Inside a mortar hopper, a flat guard 8 mm thick is held down by one M8 screw at each end, and this part is what each screw holds to. The hopper's end wall is 2 mm sheet, leaning outward at 25.4° from the vertical. The screw's axis is vertical and stands 23 mm from the wall, measured level with the underside of an 8 mm deep space below the guard. A 40 kg bag may rest on the guard, at worst right over one end. Mortar falls past all day, and nobody can hold a nut from below. With two in each machine, the shop needs 600 a year.

Since a nut can't be held, the part must carry its own thread. An 8 mm S235 plate fills the depth available and gives an M8 thread a full diameter of length.

The plate is 36 × 30 mm, with the hole 13 mm from its free edge and 23 mm from the edge that meets the wall. That edge is left square: it touches the leaning wall at the bottom and opens to about 4 mm at the top, a ready-made groove for the weld. The two free corners have a 6 mm radius.

With the whole 400 N on one tab, the moment at the wall is 9.2 N·m on a 30 × 8 mm section, or 29 MPa. The tab is laser-cut, tapped, welded in and painted with the hopper.

The part in OpenSCAD (millimetres):

```openscad
// Grid tab.

$fn = 96;

TAB_L = 36;
TAB_W = 30;
TAB_T = 8;
TAB_EDGE = 13;

corner_r = 6;
hole_d = 8;  // M8
eps = 0.01;

module tab_profile() {
    hull() {
        for (y = [-1, 1])
            translate([corner_r - TAB_EDGE, y * (TAB_W / 2 - corner_r)])
                circle(r = corner_r);
        translate([0, -TAB_W / 2])
            square([TAB_L - TAB_EDGE, TAB_W]);
    }
}

difference() {
    linear_extrude(height = TAB_T)
        tab_profile();
    translate([0, 0, -eps])
        cylinder(d = hole_d, h = TAB_T + 2 * eps);
}
```
